Two equal bevel gears pass torque round a bend in a hollow robot wrist. Design one gear to serve as both.

Datum: the apex, where the axes cross at 110°; distances along the gear's own axis.

- Seat: male thread M102×1 up to 50.8, then a 103.98 mm pilot from 52.3 to 61.3, where the seat steps up to 110 mm.
- The gear is also the nut of a bearing 110×126×8, whose inner ring starts at 61.
- It shuts in a second bearing, 80×96×8, which starts at 45 with a 0.5 mm shim before it.
- A hub 87 mm across turns inside; the gear must enter through a 120 mm bore.
- Peak torque 165 N m, both ways, in grease. Little play: it moves the paint jet.
- 1,200 a year.

With equal gears at 110°, each pitch cone is 55°. Module 3 and 38 teeth give a pitch diameter of 114 mm and 116.8 mm over the tips, just inside the 120 mm bore.

The teeth are 9 mm wide, so at their middle, 53 mm from the axis, they carry 165 / 0.053 = 3.1 kN. That calls for case-hardened 16MnCr5. The ring is turned from tube and its straight stub teeth are milled. Only the teeth are cased: hub and thread are masked, so that the pin holes can still be reamed together with the seat. Hardening can warp so thin a ring by more than its play, so flanks, pilot and end face are finished afterwards. Each tooth is 0.02 mm thin, for 0.04 mm of play in a mesh once a shim at one main bearing's outer ring has set it.

Behind the teeth the bore is 91 mm, clear of the inner hub. Its lip ends at 44.5 and holds the second bearing through the shim. Thread and 104 mm pilot follow, and the end face at 61 presses on the main bearing. A thread alone could loosen when torque reverses, so four 3 mm pins cross ring and seat: 0.8 kN each, 112 MPa in shear.

The model, in FreeCAD:

```python
"""Large bevel ring."""

import math
import FreeCAD as App
import Part
from FreeCAD import Vector

WRIST_BEND = 70
BODY_5_BORE = 91
BEARING_5_Z = 61
BEVEL_BACK = 45
NECK_5_D = 104
SHIM = 0.5  # between the lip and the second bearing, ground to set where that bearing stands
BEVEL_PLAY = 0.02
BEVEL_MODULE, BEVEL_CONE, BEVEL_ADDENDUM, BEVEL_DEDENDUM = 3, 90 - WRIST_BEND / 2, 2.4, 3  # stub teeth
BEVEL_RELIEF = 1.5

teeth, face = 38, 9
bore, floor = BODY_5_BORE, BEVEL_BACK - SHIM
thread = 102
seat, seat_z = NECK_5_D, 52
hub, end = 115, BEARING_5_Z
pin_z, pin, pins = 57, 3, 4

ORIGIN, AXIS_Z = Vector(0, 0, 0), Vector(0, 0, 1)
cone_distance = BEVEL_MODULE * teeth / 2 / math.sin(math.radians(BEVEL_CONE))


def polar(r, angle):
    return r * math.cos(math.radians(angle)), r * math.sin(math.radians(angle))


def tooth_angle(module, teeth, r, play):
    """Half the angle that an involute tooth of 20 degrees fills at radius r."""
    pitch_r, pressure = module * teeth / 2, math.radians(20)
    there = math.acos(min(pitch_r * math.cos(pressure) / r, 1))
    return math.degrees((math.pi * module / 2 - play) / (2 * pitch_r) + math.tan(pressure) - pressure - math.tan(there) + there)


def heel_point(height, share=1):
    """(radius, z) on the back cone, height above the pitch cone; share scales it toward the apex."""
    z, r = polar(cone_distance, BEVEL_CONE)
    out, back = polar(height, BEVEL_CONE)
    return (r + out) * share, (z - back) * share


def flank_point(height, side):
    """At the heel, in the flank of the gap that lies on +x; the profile is that of the equivalent spur gear."""
    stretch = 1 / math.cos(math.radians(BEVEL_CONE))
    spur_teeth = teeth * stretch
    r, z = heel_point(height)
    angle = side * (180 / spur_teeth - tooth_angle(BEVEL_MODULE, spur_teeth, BEVEL_MODULE * spur_teeth / 2 + height, BEVEL_PLAY)) * stretch
    x, y = polar(r, angle)
    point = Vector(x, y, z)
    # slid along its ray from the apex into the plane that touches the back cone, so that the section is flat
    z, x = polar(1, BEVEL_CONE)
    return point * (cone_distance / point.dot(Vector(x, 0, z)))


def bevel_blank():
    """Outside and bore, both from the toe's tip."""
    toe = 1 - face / cone_distance
    tip, heel = heel_point(BEVEL_ADDENDUM, toe), heel_point(BEVEL_ADDENDUM)
    slope = math.tan(math.radians(BEVEL_CONE))
    outside = [tip, heel, (hub / 2, heel[1] + (heel[0] - hub / 2) * slope), (hub / 2, end)]
    inside = [(bore / 2, tip[1] + (tip[0] - bore / 2) * slope), (bore / 2, floor),
              ((thread + 0.5) / 2, floor), ((thread + 0.5) / 2, floor + BEVEL_RELIEF),
              (thread / 2, floor + BEVEL_RELIEF), (thread / 2, seat_z),
              (seat / 2, seat_z), (seat / 2, end)]
    points = [Vector(r, 0, z) for r, z in outside + inside[::-1]]
    profile = Part.Face(Part.makePolygon(points + points[:1]))
    return profile.revolve(ORIGIN, AXIS_Z, 360)


def gap_section(share):
    left, right = ([flank_point(h, side) * share for h in (-BEVEL_DEDENDUM, 0, BEVEL_ADDENDUM + 0.4)] for side in (1, -1))
    return Part.Wire([
        Part.Arc(left[0], left[1], left[2]).toShape(),
        Part.LineSegment(left[2], right[2]).toShape(),
        Part.Arc(right[2], right[1], right[0]).toShape(),
        Part.LineSegment(right[0], left[0]).toShape(),
    ])


# the blank's seam lies in the middle of a gap, which keeps each tooth's faces whole
ring = bevel_blank().rotated(ORIGIN, AXIS_Z, 180 / teeth)

gap = Part.makeLoft([gap_section(0.75), gap_section(1.1)], True, True)
ring = ring.cut([gap.rotated(ORIGIN, AXIS_Z, (k + 0.5) * 360 / teeth) for k in range(teeth)])

# A bevel ring is its bearing's nut. It is screwed home with retaining compound; pins, reamed through ring and seat together, then take the torque.
pin_hole = Part.makeCylinder(pin / 2, (hub - seat) / 2 + 2, Vector(seat / 2 - 1, 0, pin_z), Vector(1, 0, 0))
ring = ring.cut([pin_hole.rotated(ORIGIN, AXIS_Z, 360 * k / pins) for k in range(pins)])

result = ring
Part.show(result)
```
